Four of these hold the lid of a grease reservoir at a fixed height above the pump body, so that the plastic tube between them is never squeezed. That makes 8,000 a year.

Measure from the body's top face. Below it is an M6 thread, 10.5 mm deep. The lid's underside must rest 274 mm above it. The lid is 12 mm thick there, with a 5.3 mm hole, and is held by an M5 dome nut with 6 mm of thread, tightened to 2 N m. The tube's surface runs 9 mm from the rod's axis. The rods are exposed to weather, and a fitter must be able to tighten them with an ordinary spanner.

The rod is a spacer as well as a screw, so it needs a shoulder at each end. Hexagon bar of 7 mm gives both shoulders and the spanner flats with no extra milling. Only the ends are turned, in free-cutting steel, and the rod is then zinc-plated.

The hexagon is 274 mm long, which sets the lid's height. Its corners stay about 5 mm clear of the tube.

Below is an M6 stud 9 mm long, with a thread relief so that the shoulder seats fully. Above, a 5 mm shank rises 17 mm: 12 through the lid and 5 into the nut. Only its last 8 mm are threaded.

At 2 N m the nut pulls about 2 / (0.2 × 0.005) = 2,000 N. On the M5 thread's 14.2 mm² that is 141 MPa, which this steel carries.

The part in build123d (millimetres):

```python
"""Tie rod."""

from build123d import *

M5 = (5, 0.8, 4.2)
M6 = (6, 1, 5)
BODY_TOP = 57
TUBE_L = 280
LID_H = 12
ROD_AF = 7
TUBE_PLAY = 2  # under the lid, for the tolerances of tube and rods and for heat
LID_T = 4
ROD_STUD = 9
ROD_TOP = 17
LID_Z = BODY_TOP + TUBE_L + TUBE_PLAY + LID_T - LID_H
ROD_L = LID_Z - BODY_TOP


def stud(thread, length):
    """A male thread under a shoulder at z = 0, with its chamfer and relief."""
    d, pitch, _ = thread
    root, relief = d - 1.5 * pitch, 1.5 * pitch
    return [(root, -length), (d, 0.75 * pitch - length), (d, -relief), (root, -relief), (root, 0)]


ROD_END = [(d, ROD_L - z) for d, z in [*stud(M5, ROD_TOP)[:2], (M5[0], 0)]]


def half(outline, rounds=()):
    """The half section of a round outline; rounds gives its first corners their radii."""
    with BuildSketch(Plane.XZ) as section:
        Polygon((0, outline[0][1]), *[(d / 2, z) for d, z in outline if d], (0, outline[-1][1]), align=None)
        for (d, z), r in zip(outline, rounds):
            fillet(section.vertices().sort_by_distance((d / 2, z))[0], r)
    return section.sketch


def hexagon(flats, z0, z1, mode=Mode.ADD, rotation=0):
    with BuildSketch(Plane.XY.offset(z0)) as section:
        RegularPolygon(flats / 2, 6, major_radius=False, rotation=rotation)
    extrude(section.sketch, z1 - z0, mode=mode)


with BuildPart() as rod:  # the lid lies on the hexagon's end; the nuts take 2 N m
    hexagon(ROD_AF, 0, ROD_L)
    revolve(half(stud(M6, ROD_STUD)))
    revolve(half(ROD_END))

result = rod.part
```
